Wanted: a bearing housing for an upright 8 mm countershaft between two belts in a robot's head, 1,000 a year.

Heights are from the milled pad it stands on. The pad is 52 mm across, with a 24 mm hole in the middle and three M4 threads on 37 mm, one of them toward the driven belt wheel. The screws carry 9 mm washers. Two 698 bearings (8 x 19 x 6 mm) are chosen. The pulleys' noses meet their inner rings at +1.5 and +20.5 mm, and set screws hold the pulleys on the shaft.

At peak load the lower belt pulls with 235 N at -13 mm, and the upper one with 70 N the opposite way at +25.5 mm. The lower belt is tensioned by shifting the whole unit 3 mm along that belt. The fitter does this from above with a rod just under 5 mm thick, on the side away from the driven wheel.

The lower pulley overhangs, so I set the bearings as far apart as the noses allow: from 1.5 to 7.5 mm and from 14.5 to 20.5 mm, 13 mm between centres. Moments about the upper one give (235 x 30.5 + 70 x 8)/13 = 594 N on the lower.

Both seats are bored 0.01 mm under 19 mm, for a light press. A 16.5 mm land between them gives each outer ring a shoulder. No spacer parts the inner rings, so the noses must only touch them while the set screws are tightened: a squeeze would go through the balls.

The flange is 4 mm thick and 48 mm across, so it stays on the pad when it moves. Its three slots are 4.5 mm wide and all run the same way, along the belt, with 3 mm of travel. At the end of that travel a washer comes to 12.5 mm from the axis, which sets the body at 25 mm across and the wall round the bearings at 3 mm. A 5 mm hole opposite the first slot takes the rod.

It is turned from 6061 bar, and then the slots are milled.

The part in FreeCAD (millimetres):

```python
"""Countershaft housing."""

import math
import FreeCAD as App
import Part
from FreeCAD import Vector


def circle(diameter, count, start=0.0, centre=(0, 0)):
    """Places on a bolt circle."""
    angles = [math.radians(start + k * 360 / count) for k in range(count)]
    return [(centre[0] + diameter / 2 * math.cos(a), centre[1] + diameter / 2 * math.sin(a)) for a in angles]


CLEAR = {3: 3.4, 4: 4.5, 5: 5.5, 6: 6.6, 8: 9.0}
BEARING_PRESS = 0.01
LEAD = 0.5  # lead-in chamfer
PAD_TOP = 231
SLOT_TRAVEL = 3
PULL_HOLE = 5
COUNTER_BEARING = (19, 6, 11.5)  # 698: outside, width, inner ring
COUNTER_BEARINGS = (232.5, 245.5)
COUNTER_BODY = 25
COUNTER_FLANGE = 48
COUNTER_FOOT = 4
COUNTER_CIRCLE = 37
COUNTER_LAND = 16.5
COUNTER_TOP = COUNTER_BEARINGS[1] + COUNTER_BEARING[1]
COUNTER_PULL = 180


def spun(profile):
    """The solid of a half section, given as (radius, z)."""
    points = [Vector(r, 0, z) for r, z in profile]
    face = Part.Face(Part.makePolygon(points + points[:1]))
    return face.revolve(Vector(0, 0, 0), Vector(0, 0, 1), 360)


def slot(x, y, travel, width, height):
    """A slot along x, centred on (x, y), standing on z = 0."""
    h, r = travel / 2, width / 2
    a, b = Vector(x - h, y - r, 0), Vector(x + h, y - r, 0)
    c, d = Vector(x + h, y + r, 0), Vector(x - h, y + r, 0)
    wire = Part.Wire([
        Part.LineSegment(a, b).toShape(),
        Part.Arc(b, Vector(x + h + r, y, 0), c).toShape(),
        Part.LineSegment(c, d).toShape(),
        Part.Arc(d, Vector(x - h - r, y, 0), a).toShape(),
    ])
    return Part.Face(wire).extrude(Vector(0, 0, height))


COUNTER_SLOTS = circle(COUNTER_CIRCLE, 3)
COUNTER_PULL_HOLE = circle(COUNTER_CIRCLE, 1, COUNTER_PULL)


def counter_housing_section():
    seat, land, body = (COUNTER_BEARING[0] - BEARING_PRESS) / 2, COUNTER_LAND / 2, COUNTER_BODY / 2
    rim, top = COUNTER_FLANGE / 2, COUNTER_TOP - PAD_TOP
    low, high = COUNTER_BEARINGS[0] + COUNTER_BEARING[1] - PAD_TOP, COUNTER_BEARINGS[1] - PAD_TOP
    return [(seat + LEAD, 0), (rim - LEAD, 0), (rim, LEAD), (rim, COUNTER_FOOT - LEAD), (rim - LEAD, COUNTER_FOOT), (body, COUNTER_FOOT), (body, top - LEAD), (body - LEAD, top),
            (seat + LEAD, top), (seat, top - LEAD), (seat, high), (land, high), (land, low), (seat, low), (seat, LEAD)]


housing = spun(counter_housing_section())
cuts = [slot(x, y, SLOT_TRAVEL, CLEAR[4], COUNTER_FOOT) for x, y in COUNTER_SLOTS]
cuts += [Part.makeCylinder(PULL_HOLE / 2, COUNTER_FOOT, Vector(x, y, 0)) for x, y in COUNTER_PULL_HOLE]
housing = housing.cut(cuts)

result = housing
Part.show(result)
```
